This air chamber presses down the upper arm of a waist-worn soft arm, helping the arm's own weight of about 0.5 N m. Take the middle of the shoulder's hinge line as datum. Below lies the arm's seat, which falls 7° outward and is 68 mm long. The hinge's cloth, 0.8 mm thick, lies on it with its middle on the hinge line. Behind, 2 mm back from the hinge line, stands a cloth flap, which bends forward in three steps of 20° from about 33 mm up. The arm swings 75° up and 50° down from this position. Air at 50 kPa, 60 at most, comes through a port with a 4 mm stem, from behind a wall 6.8 mm thick that includes the flap. The wall has a 6 mm hole 13 mm to the wearer's left of the datum and 12 mm up. Twenty a year are needed.

The pouch works between two faces, so its form starts from them. Its underside is cut to the 7° seat and its back lies flat on the flap, and both can be welded there. Between them it fills out to 68 mm wide and about 65 mm forward, close to the seat's full length.

Above that it narrows to a peak 54 mm up. Its back slopes forward there, until the peak stands 20 mm out from the flap's flat part, because the flap bends over it from 33 mm.

I make it from one sheet of 0.3 mm TPU-coated nylon, sealed flat to a point. The sealed edge stands at the front, turned 28° to the wearer's left, away from both welded faces.

A smooth front would be taut in this position and hold the arm back on the way down, because over those 50° the seat's end travels 68 × 0.873 = 59 mm. So I lay the front in three folds, between 4 mm below the datum and 30 mm above it. Their creases lie up to 17 mm inside the pouch's outline. In and out of them the cloth runs 105.6 mm, where a smooth front has 43.4 mm, so they hold about 62 mm. They get shallower toward the hinge, where the travel is less.

The filling neck has a 4.05 mm bore for the port's stem and is 4.65 mm outside, so it passes the 6 mm hole. It ends 1 mm behind the wall, where the port can be glued in from the back.

The model, in build123d:

```python
"""Tall pouch."""

import math
from itertools import accumulate
from build123d import *

CLOTH, HEAVY = 0.3, 0.8  # 200 denier nylon, coated with TPU on both faces, 270 g/m2; the 720 g/m2 cloth of hinge and flap
GLUE = 0.05
HINGE_OUT = 2
SEAT_SLOPE = 7
TALL_POUCH = (  # height, middle, back, front, half width
    (-16, 13, 2, 58, 23), (-4, 13, -6, 67, 32), (2, 13, -6, 49, 24), (8, 13, -7, 65, 34), (16, 12, -6, 42, 22), (20, 11, -5, 55, 29),
    (27, 10, -3, 34, 17), (30, 10, -1, 43, 21), (39, 7, 6, 33, 11), (47, 5, 13, 26, 5), (54, 4, 18, 21, 1.5))
TALL_FOLDS = range(1, 8)  # at these rows the cloth is creased, out and in by turns: the folds open as the arm goes down
ROOT_SPOUTS = ((13, 12), (-5, -25))  # left and up from the datum: this pouch's neck in the wall; the second pair is another pouch's and is not used here
PLEAT_SEAM = 28  # its sealed edge points this far to the wearer's left of straight ahead
BELT = 1  # two plies of coated 500 denier nylon, 700 g/m2 together
PLATE = 5
TUBE = 4


def eased(table, steps=2):
    """So many rows for each step of a table, on curves that pass through its numbers and never overshoot them."""
    rates = [[b - a for a, b in zip(*pair)] for pair in zip(table, table[1:])]
    slopes = [rates[0], *([2 * p * q / (p + q) if p * q > 0 else 0 for p, q in zip(*pair)] for pair in zip(rates, rates[1:])), rates[-1]]
    return [*([a + t * t * (3 - 2 * t) * rate + t * (1 - t) * ((1 - t) * p - t * q) for a, rate, p, q in zip(*step)]
              for step in zip(table, rates, slopes, slopes[1:]) for t in (k / steps for k in range(steps))), table[-1]]


def oval(wide, high, full=2, count=16):
    """Points round an oval of these half sizes: full is 2 for an ellipse, and more for a squarer one."""
    turns = [k * math.tau / count for k in range(count)]
    reach = [(abs(math.cos(t)) ** full + abs(math.sin(t)) ** full) ** (-1 / full) for t in turns]
    return [(wide * r * math.cos(t), high * r * math.sin(t)) for t, r in zip(turns, reach)]


def inward(points):
    """At each point of a closed outline, the way into it."""
    ring = [Vector(p) for p in points]
    hand = math.copysign(1, sum(a.cross(b).Z for a, b in zip(ring, ring[1:] + ring[:1])))
    return [Vector(0, 0, hand).cross(after - before).normalized() for before, after in zip(ring[-1:] + ring, ring[1:] + ring[:1])]


def section(place, points):
    """A smooth outline through points."""
    ring = Edge.make_spline([Vector(p) for p in points], periodic=True, parameters=list(range(len(points) + 1)))
    return Face(Wire([ring])).moved(place)


def closer(rows):
    """Rows (place, outline) with one more between each two: a loft through few and uneven sections bulges."""
    table = [[*plane.origin, *plane.x_dir, *plane.y_dir, *(n for p in points for n in p)] for plane, points in ((Plane(place), points) for place, points in rows)]
    return [(Plane(row[:3], row[3:6], Vector(row[3:6]).cross(Vector(row[6:9]))), list(zip(row[9::2], row[10::2]))) for row in eased(table, min(len(rows) - 1, 2))]


def puffed(rows, inset, creases=(), laps=()):
    """A pouch's body through rows (place, outline), less inset all round. It kinks at the rows numbered in creases.
    At those in laps it fits another pouch; an end that is not among them is shut."""
    breaks = [0, *creases, len(rows) - 1]
    runs = [closer(rows[first:last + 1]) for first, last in zip(breaks, breaks[1:])]
    rows, starts = [runs[0][0], *(row for run in runs for row in run[1:])], [0, *accumulate(len(run) - 1 for run in runs)]
    fitted, faces = [start for start, k in zip(starts, breaks) if k in laps or k - breaks[-1] - 1 in laps], []
    for k, (plane, points) in enumerate(rows):
        near, outline = [rows[n] for n in (k - 1, k + 1) if 0 <= n < len(rows)], []
        for j, (p, way) in enumerate(zip(points, inward(points))):
            steps = [plane.to_local_coords(other.from_local_coords(ring[j])) - Vector(p) for other, ring in near]
            slant = sum(min(math.hypot(1, step.dot(way) / step.Z), 3.5) for step in steps) / len(steps)
            outline.append(Vector(p) + way * inset * (1 if k in fitted else slant))
        faces.append(section(plane.offset(0 if k in fitted or len(near) == 2 else math.copysign(inset, steps[0].Z)).location, outline))
    sides = [Shell.make_loft([face.wire() for face in faces[first:last + 1]]).face() for first, last in zip(starts, starts[1:])]
    return Solid(Shell([faces[0], *sides, faces[-1]]))


def spout(mouth, length, inset):
    """A filling neck that opens at mouth, toward its z."""
    return Solid.make_cylinder((TUBE + GLUE) / 2 + CLOTH - inset, length, Plane(mouth).offset(-length))


ROOT_MOUTHS = [Pos(x, HINGE_OUT + HEAVY + BELT + PLATE + 1, z) * Rot(X=-90) for x, z in ROOT_SPOUTS]
ROOT_SPOUT = HEAVY + BELT + PLATE + 3


def standing(table, seam, full):
    """The rows of an upright pouch. Its sealed edge stands out in front, turned by seam."""
    rows = []
    for height, middle, back, front, wide in table:
        ring = [Vector(p).rotate(Axis.Z, seam - 90) * (1.12 if k == 0 else 0.97 if k in (1, 15) else 1) for k, p in enumerate(oval(1, 1, full))]
        rows.append((Pos(middle, -(back + front) / 2, height), [(wide * p.X, (front - back) / 2 * p.Y) for p in ring]))
    return rows


TALL_ROWS = standing(TALL_POUCH, PLEAT_SEAM, 2)


def tall_pouch(inset):
    with BuildPart() as body:
        add(puffed(TALL_ROWS, inset, creases=TALL_FOLDS))
        split(bisect_by=Plane(Rot(X=SEAT_SLOPE)).offset(HEAVY / 2 + inset))
        split(bisect_by=Plane.XZ.offset(inset - HINGE_OUT))
        add(spout(ROOT_MOUTHS[0], ROOT_SPOUT, inset))
    return body.part


body = tall_pouch

with BuildPart() as part:
    add(body(0), clean=False)
    add(body(CLOTH), mode=Mode.SUBTRACT, clean=False)

result = part.part
```
